The body of a three-jaw welding chuck covers its scroll, guides the jaws and holds the tightening pinion. Heights are from the hub's top face, which it sits on.

- Hub: 355.9 mm spigot, 5 mm high. Twelve M12 screws on a 382 mm circle, four between each pair of jaws.
- Scroll: 592 mm outside, 416 mm bore, from −8 to +27 mm. The body must centre it and keep it greased.
- Jaws at 120°: neck 49.9 mm, from 19.5 mm up. Flange 69 mm wide, from 27.5 to 39 mm with its slide strips. The lined arms slide at 50 mm, on strips up to 39 mm from the jaw's centre line.
- Arm stiffeners start at 425 mm radius and must come in 110 mm.
- Stop screws under the jaws, with heads from 11.5 to 19.5 mm, must meet the body's bore at 175 mm radius, so that no jaw can be wound out.
- Pinion: 64 mm over its teeth, 25 mm high, 320 mm from the centre, in a 34 × 30 mm bush. A spanner turns it from above.
- Grip: 16 kN a jaw, 95 mm above the scroll's ribs. The three arms also carry a ring of up to 1 t, up to 830 mm from the centre. 20 a year.

Everything here is a pocket or slot in one plate, so the body is flame-cut from S355 and milled from both sides. The plate is 55 mm thick and 620 mm across, which leaves a 13 mm wall around the scroll and lets the stiffeners in.

From below, a 30.5 mm deep recess takes the scroll. Its inner wall, 415.8 mm, centres the scroll's bore, and a 356 mm register fits the hub.

Three T-slots, 50 and 70 mm wide, guide the jaws. The grip levers each jaw with 16 kN × 95 mm = 1.5 kNm. On a level table the ring's weight adds 3.3 kN × 520 mm beyond the rim = 1.7 kNm, the same way when the ring is gripped from outside. Over the 135 mm track that is at least 24 kN at each end. The lips that hold it are 11 mm thick. If the load spreads over 45 mm at each end, it is 36 kN on two lips, 5 mm from their roots, and bends them to about 100 N/mm²; S355 of this thickness yields at 335. Tracks 84 mm wide are faced under the arms.

An ear of 48 mm radius carries the pinion in a 68 mm pocket, with the bush above. The screws' heads are sunk 18 mm. A nipple hole through the wall greases the scroll.

The part in CadQuery (millimetres):

```python
"""Chuck body. Z = 0 is its underside, 3 mm below the hub's top face."""

import math
import cadquery as cq

LEAD = 1  # lead-in on bores, spigots and shaft ends
CLEAR = {4: 4.5, 5: 5.5, 6: 6.6, 8: 9, 10: 11, 12: 13.5, 16: 17.5, 20: 22}
NIPPLE, NIPPLE_PITCH, NIPPLE_THREAD = 8, 1, 10


def polar(radius, angle):
    return radius * math.cos(math.radians(angle)), radius * math.sin(math.radians(angle))


GROOVE_ROOM = 1.5
TABLE_TOP = 1180
JAWS = 3
JAW_ANGLES = [360 * k / JAWS for k in range(JAWS)]
CHUCK_BASE_T = 20
CHUCK_BORE = 350
HUB_H = 60
HUB_STEP = 8
HUB_SPIGOT_D = 356
HUB_SPIGOT = 5
REGISTER_PLAY = 0.1
HUB_Z = TABLE_TOP + CHUCK_BASE_T
HUB_TOP = HUB_Z + HUB_H
BODY_D, BODY_H = 620, 55
BODY_SEAT, BODY_TRACK, TRACK_W = 3, 2, 84  # faced for the hub and under the arms
BODY_Z = HUB_TOP - BODY_SEAT
BODY_SCREW, BODY_CIRCLE, BODY_COUNTERBORE = 12, 382, (20, 18)  # through body and hub into the base
BODY_HOLES = [polar(BODY_CIRCLE / 2, jaw + a) for jaw in JAW_ANGLES for a in (24, 48, 72, 96)]
SCROLL_MODULE = 4
SCROLL_TEETH = 147
CHUCK_TEETH = 13
CHUCK_SHIFT = 0.5
SCROLL_D = SCROLL_MODULE * (SCROLL_TEETH + 2 - 2 * CHUCK_SHIFT)
SCROLL_BORE, SCROLL_H, SCROLL_PLAY, SCROLL_Z = 416, 35, 0.5, HUB_TOP - HUB_STEP
SCROLL_DEPTH = 8
RECESS_H = SCROLL_Z + SCROLL_H + SCROLL_PLAY - BODY_Z
EAR_AT, EAR_R, EAR_POCKET_D, EAR_SPOT_D = (-SCROLL_MODULE * (SCROLL_TEETH + CHUCK_TEETH) / 2, 0), 48, 68, 50
BUSH_D = 34
BUSH_L = 30
EAR_ROOF = BODY_H - BODY_TRACK - BUSH_L
BODY_NIPPLE_ANGLE, BODY_NIPPLE_Z = 200, 25
SLIDE_W, TEE_W, TEE_H, SLIDE_PLAY = 50, 70, 12, 0.1
LINER_T = 1.5
LINER_BOND = 0.2  # the glue behind a strip at its thickest
LINER_H = LINER_T + LINER_BOND
JAW_FLANGE_H = 10 - LINER_BOND

RECESS_IN, RECESS_OUT, BODY_REGISTER = SCROLL_BORE / 2 - REGISTER_PLAY, SCROLL_D / 2 + 2 * SCROLL_PLAY, BODY_SEAT + HUB_SPIGOT + GROOVE_ROOM
RECESS_PROFILE = [
    (0, 0), (RECESS_OUT + LEAD, 0), (RECESS_OUT, LEAD), (RECESS_OUT, RECESS_H), (RECESS_IN, RECESS_H),
    (RECESS_IN, BODY_SEAT + LEAD), (RECESS_IN - LEAD, BODY_SEAT),
    (HUB_SPIGOT_D / 2 + LEAD, BODY_SEAT), (HUB_SPIGOT_D / 2, BODY_SEAT + LEAD),
    (HUB_SPIGOT_D / 2, BODY_REGISTER), (0, BODY_REGISTER),
]
SLIDE_FLOOR, TEE_ROOF = RECESS_H - SCROLL_DEPTH - SCROLL_PLAY, RECESS_H + JAW_FLANGE_H + LINER_H + SLIDE_PLAY / 2
SLIDE_HALF = [
    (SLIDE_W / 2, SLIDE_FLOOR), (SLIDE_W / 2, TEE_ROOF - TEE_H), (TEE_W / 2, TEE_ROOF - TEE_H),
    (TEE_W / 2, TEE_ROOF), (SLIDE_W / 2, TEE_ROOF), (SLIDE_W / 2, BODY_H - BODY_TRACK),
    (TRACK_W / 2, BODY_H - BODY_TRACK), (TRACK_W / 2, BODY_H),
]


def face_at(z):
    return cq.Workplane("XY", origin=(0, 0, z))


body = (
    cq.Workplane("XY")
    .circle(BODY_D / 2)
    .extrude(BODY_H)
    .union(cq.Workplane("XY").pushPoints([EAR_AT]).circle(EAR_R).extrude(BODY_H))
    .cut(cq.Workplane("XY").circle(CHUCK_BORE / 2).extrude(BODY_H))
)

recess = cq.Workplane("XZ").polyline(RECESS_PROFILE).close().revolve(360, (0, 0, 0), (0, 1, 0))
body = body.cut(recess)

slide = (
    cq.Workplane("YZ")
    .polyline(SLIDE_HALF + [(-y, z) for y, z in reversed(SLIDE_HALF)])
    .close()
    .extrude(BODY_D)
)
for angle in JAW_ANGLES:
    body = body.cut(slide.rotate((0, 0, 0), (0, 0, 1), angle))

# screws into the base
body = (
    body.copyWorkplane(face_at(BODY_H))
    .pushPoints(BODY_HOLES)
    .cboreHole(CLEAR[BODY_SCREW], *BODY_COUNTERBORE)
)

# the ear: pocket below, spot face above, bush bore with its lead-in between
body = body.cut(cq.Workplane("XY").pushPoints([EAR_AT]).circle(EAR_POCKET_D / 2).extrude(EAR_ROOF))
body = body.copyWorkplane(face_at(BODY_H)).pushPoints([EAR_AT]).hole(EAR_SPOT_D, BODY_TRACK)
body = (
    body.copyWorkplane(face_at(BODY_H - BODY_TRACK))
    .pushPoints([EAR_AT])
    .cskHole(BUSH_D, BUSH_D + 2 * LEAD, 90)
)

# grease nipple
nipple_plane = cq.Plane(
    origin=(*polar(BODY_D / 2, BODY_NIPPLE_ANGLE), BODY_NIPPLE_Z),
    xDir=(0, 0, 1),
    normal=(*polar(1, BODY_NIPPLE_ANGLE), 0),
)
body = (
    body.copyWorkplane(cq.Workplane(nipple_plane))
    .pushPoints([(0, 0)])
    .cboreHole(NIPPLE - NIPPLE_PITCH, NIPPLE, NIPPLE_THREAD, BODY_D / 2 - RECESS_OUT + 1)
)

result = body
```
